Needed: 40 a year of the lower plate in a drone's centre frame. It ties six arms together and takes the landing gear's push. Positions are from the centre, x toward the tail.

- Arm roots at 30° and every 60° on, with four M4 threads each, 147 and 169 mm out, 18.5 mm to each side. At full thrust each pulls outward with 1,080 N in the plate's plane.
- Landing-gear posts, 7 mm across flats with M4 threads, at (±27, ±105) and (±27, ±124). A 3 g landing at 25 kg pushes up with 736 N over these eight.
- Payload-rail posts of the same kind at (±117, ±45).
- Circuit board below: M3 at (±37, ±64).
- Flight controller above: rubber mounts in 6 mm holes at (±39, ±29).
- Two 8 mm battery leads pass down near (120, ±26); other leads pass through the middle.

Two loads meet here: arm pull in the plane, and 736 N of landing push across it. The second bends the plate and sets its thickness. I use 3 mm of 7075, cut by laser. My estimate at 3 g is 273 MPa against a yield near 500, to be confirmed by a load test.

Material stays where the loads run. An outer ring joins the arm roots, and the eight gear posts stand on solid bands beside it. Inside, a 64 x 196 mm opening and two side bays leave a pair of ribs 14 mm wide, from x = 32 to 46. The board's screws and the controller's mounts all fall on these ribs, so they need no extra bridges.

Each side bay reaches out to x = 148 between y = -35 and 35. That lets the battery leads drop through, while the rail posts keep about 7 mm of metal between hole and edge. Windows of 30 x 24 mm lighten the roots.

The part in build123d (millimetres):

```python
"""Lower plate. A ring that joins the root blocks and the pillars, with two ribs for the board and the controller."""

from build123d import *

ARM_ANGLES = [30, 90, 150, 210, 270, 330]
CLEAR = {3: 3.4, 4: 4.5, 5: 5.5}  # clearance holes
LOWER_T = 3
PLATE_REACH = 176
PLATE_TIP_W = 52
BLOCK_X = 143
BLOCK_L = 30
BLOCK_CHEEK = 8
BLOCK_WINDOW_AT = 156
BLOCK_WINDOW = (30, 24)
BLOCK_SCREWS = [(BLOCK_X + x, y) for x in (BLOCK_CHEEK / 2, BLOCK_L - BLOCK_CHEEK / 2) for y in (-18.5, 18.5)]
BRIDGE_SCREWS = [(x, y) for x in (-27, 27) for y in (-124, -105, 105, 124)]
HANGER_SCREWS = [(x, y) for x in (-117, 117) for y in (-45, 45)]
PILLARS = BRIDGE_SCREWS + HANGER_SCREWS
BOARD_HOLES = [(x, y) for x in (-37, 37) for y in (-64, 64)]
DAMPER_HOLE = 6
DAMPERS = [(x, y) for x in (-39, 39) for y in (-29, 29)]


def frame_outline():
    """The plate's outline, with the holes for the arm roots and a window between each one's screws."""
    with BuildSketch() as outline:
        Polygon(*[tuple(Vector(PLATE_REACH, y).rotate(Axis.Z, a))[:2] for a in ARM_ANGLES for y in (-PLATE_TIP_W / 2, PLATE_TIP_W / 2)], align=None)
        fillet(outline.vertices(), 6)
        with PolarLocations(0, 6, ARM_ANGLES[0]):
            with Locations(*BLOCK_SCREWS):
                Circle(CLEAR[4] / 2, mode=Mode.SUBTRACT)
            with Locations((BLOCK_WINDOW_AT, 0)):
                RectangleRounded(*BLOCK_WINDOW, 6, mode=Mode.SUBTRACT)
    return outline.sketch


outline = frame_outline()
with BuildPart() as plate:
    with BuildSketch():
        add(outline)
        with BuildSketch(mode=Mode.SUBTRACT) as bays:
            side = [(46, 122), (60, 132), (102, 102), (108, 76), (108, 35), (148, 35)]
            with PolarLocations(0, 2):
                Polygon(*[(x, -y) for x, y in side], *side[::-1], align=None)
            fillet(bays.vertices(), 6)
        RectangleRounded(64, 196, 12, mode=Mode.SUBTRACT)
        with GridLocations(1, 2 * 118, 1, 2):
            RectangleRounded(34, 24, 8, mode=Mode.SUBTRACT)
        with Locations(*PILLARS):
            Circle(CLEAR[4] / 2, mode=Mode.SUBTRACT)
        with Locations(*BOARD_HOLES):
            Circle(CLEAR[3] / 2, mode=Mode.SUBTRACT)
        with Locations(*DAMPERS):
            Circle(DAMPER_HOLE / 2, mode=Mode.SUBTRACT)
    extrude(amount=LOWER_T)

result = plate.part
```
